This plate distributes air and holds the stops of an indexing table. Places are (x from table axis, z above housing underside), in mm.

Housing recess: 17 deep, corner radii 11.3, x −110.3 to 106.3, z 6.7 to 63.3, dipping to 59.3 within x ±52. M6 taps: (±91.5, 56.7), (±88.5, 13.7), (±33, 37).

Hose A, G1/8 at (41.5, 51), feeds lock (0, 51.5) and valve (−23.5, 50). Hose B, (41.5, 25), feeds lock (10, 38) and valve (−23.5, 30). The lock must land softly. Valve rooms: 11 across, 8 and 8.8 deep. Returns (−36, 50) and (−36, 24) lead to lines (−100, 50) and (−100, 24), the second through a G1/8 throttle.

M14x1 stop screws at (±68, 37) push outwards with 1,571 N; clamps 11 wide, 7 thick reach 14 inboard. M8x1 switches: (±61.5, 14.5), (0, 13.5). 8 bar, oil mist, 500 yearly.

Nearly everything here is a hole at a given place, so the plate is milled from 6061-T6 and anodised. At 17 mm thick it fills the recess flush.

The air runs in five 4.2 mm drillings from the edges, all centred 4.5 mm from the back face and closed with M5 screws. In that one plane they meet the ports, valve rooms, returns and lock feeds. The upper line still passes the M6 holes with 1.3 mm of metal between. The two lock feeds leave through 1 mm jets, which slow the lock's landing.

The throttle screws in from the front, over the lower line. Its foot presses an O-ring on a 1.2 mm web, so air can't get round it.

Pockets 8.5 mm deep hold the clamps beside the stop screws. Behind them 8.5 mm of full thread remains: 1,571 / (π × 13 × 8.5 × 0.5) = 9 MPa in shear. Six M6 screws have their heads sunk 6.2 mm, below the face. Two further G1/8 ports, at x −41.5, are plugged.

The part in build123d (millimetres):

```python
"""Front plate. x is from the table axis, y is the height above the housing's underside; z runs from the back face (0) to the front (17)."""

from build123d import *

def both(x, z):
    return [(-x, z), (x, z)]


M5 = (5, 0.8, 4.2)
M8X1 = (8, 1, 7)
M14X1 = (14, 1, 13)
G18 = (9.728, 0.907, 8.8)  # ISO 228 G1/8
CLEAR = {4: 4.5, 6: 6.6, 8: 9}  # ISO 273 clearance holes
FINE_EDGE = 0.2
RACK_X, RACK_Z = 68, 37
RACK_AXES = both(RACK_X, RACK_Z)
FRONT_T = 17
FRONT_OUTLINE = [(-110, 7, 11), (106, 7, 11), (106, 63, 11), (64, 63, 25), (52, 59, 25), (-52, 59, 25), (-64, 63, 25), (-110, 63, 11)]
FRONT_SCREWS = both(91.5, 56.7) + both(88.5, 13.7) + both(33, RACK_Z)
HEAD_SEAT = (11, 6.2)
PORT_C, PORT_A = both(41.5, 51)
PORT_D, PORT_B = both(41.5, 25)
PORTS, PORT_THREAD, PORT_DEPTH = [PORT_A, PORT_B, PORT_C, PORT_D], 9, 13
LOCK_SENSOR = (0, 13.5)
RACK_SENSORS = both(61.5, 14.5)
SENSORS = RACK_SENSORS + [LOCK_SENSOR]  # for the user's M8x1 proximity switches, which close these holes to IP54
THROTTLE_SEAT, THROTTLE_THREAD, THROTTLE_DEPTH = (18, 1.5), 10.5, 14  # depths
THROTTLE_WEB, THROTTLE_OUTLET = 1.2, 4  # the throttle's foot presses an O-ring on this web
CLAMP_REACH = 14
CLAMP_POCKET = (11.3, 8.5)
LINE_A, LINE_B = (-100, 50), (-100, 24)  # long drillings to the rear: A goes on to the right rack, B through the throttle to the left
FEED_A, FEED_B = (0, 51.5), (10, 38)  # to the lock cylinder, over and under its piston
FEED_D = 3
FACE_SEAL = (8, 1.15)
JET_D = 1  # in the lock's feeds, so that it lands softly
CROSS_DEPTH, CROSS_TAP_DEPTH = 12.5, 8
CAM_AT = (-23.5, -102)
VALVES = VALVE_A, VALVE_B = (CAM_AT[0], LINE_A[1]), (CAM_AT[0], 30)
RETURNS = [(-36, LINE_A[1]), (-36, LINE_B[1])]
VALVE_ROOM = (11, 8)
VALVE_LIFT = 0.8
LIFTS = (0, VALVE_LIFT)  # at rest A is shut and B open
CROSS_Z = FRONT_T - CROSS_DEPTH
(LEFT_X, LOW_Z, _), (RIGHT_X, _, _) = FRONT_OUTLINE[:2]
FRONT_DRILLINGS = [((RIGHT_X, LINE_A[1], CROSS_Z), (-1, 0, 0), RIGHT_X - CAM_AT[0]),  # port A to its valve
                   ((RIGHT_X, PORT_B[1], CROSS_Z), (-1, 0, 0), RIGHT_X - CAM_AT[0] + 5),  # port B to its valve
                   *[((LEFT_X, z, CROSS_Z), (1, 0, 0), x + 2.5 - LEFT_X) for x, z in RETURNS],  # returns to long drillings
                   ((FEED_B[0], LOW_Z, CROSS_Z), (0, 1, 0), FEED_B[1] + 2.5 - LOW_Z)]
DOWN = (Align.CENTER, Align.CENTER, Align.MAX)
UNDER = Rot(180, 0, 0)


def on(places, z=0, plane=Plane.XY, under=False):
    """Frames for holes: each at a place of the plane, its z pointing out of the metal."""
    return [plane.location * Pos(*p, z) * (UNDER if under else Rot()) for p in places]


def mouths(drillings):
    return [Plane(origin=at, z_dir=-Vector(way)).location for at, way, _ in drillings]


def drill(d, depth):
    Cylinder(d / 2, depth, align=DOWN, mode=Mode.SUBTRACT)


def front_outline(gap=0):
    with BuildSketch() as outline:
        Polygon(*[p[:2] for p in FRONT_OUTLINE], align=None)
        for x, z, r in FRONT_OUTLINE:
            fillet(outline.vertices().sort_by_distance((x, z, 0))[0], r)
        if gap:
            offset(amount=gap)
    return outline.sketch


def clamp_pockets():
    with BuildSketch() as pockets, Locations(both(RACK_X - CLAMP_REACH / 2, RACK_Z)):
        SlotCenterToCenter(CLAMP_REACH, CLAMP_POCKET[0])
    return pockets.sketch


with BuildPart() as plate:
    extrude(front_outline(), FRONT_T)
    with Locations(on(FRONT_SCREWS, FRONT_T)):
        drill(CLEAR[6], FRONT_T)
        drill(*HEAD_SEAT)
    with Locations(on(PORTS, FRONT_T)):
        drill(G18[0], PORT_THREAD)
        drill(G18[2], PORT_DEPTH)
    with Locations(on([LINE_B], FRONT_T)):
        drill(*THROTTLE_SEAT)
        drill(G18[0], THROTTLE_THREAD)
        drill(G18[2], THROTTLE_DEPTH)
        drill(FACE_SEAL[0], FRONT_T - THROTTLE_WEB)
        drill(THROTTLE_OUTLET, FRONT_T)
    with Locations(on(SENSORS, FRONT_T)):
        drill(M8X1[0], FRONT_T)
    with Locations(on(RACK_AXES, FRONT_T)):
        drill(M14X1[0], FRONT_T)
    extrude(Pos(0, 0, FRONT_T) * clamp_pockets(), -CLAMP_POCKET[1], mode=Mode.SUBTRACT)
    chamfer(plate.faces().sort_by(Axis.Z)[-1].edges(), FINE_EDGE)
    with Locations(on([LINE_A, *RETURNS], under=True)):
        drill(FEED_D, CROSS_Z)
    with Locations(on([FEED_A, FEED_B], under=True)):
        drill(JET_D, CROSS_Z)
    for valve, lift in zip(VALVES, LIFTS):
        with Locations(on([valve], under=True)):
            drill(VALVE_ROOM[0], VALVE_ROOM[1] + lift)
    for mouth, (_, _, depth) in zip(mouths(FRONT_DRILLINGS), FRONT_DRILLINGS):
        with Locations(mouth):
            drill(M5[0], CROSS_TAP_DEPTH)
            drill(M5[2], depth)

result = plate.part
```
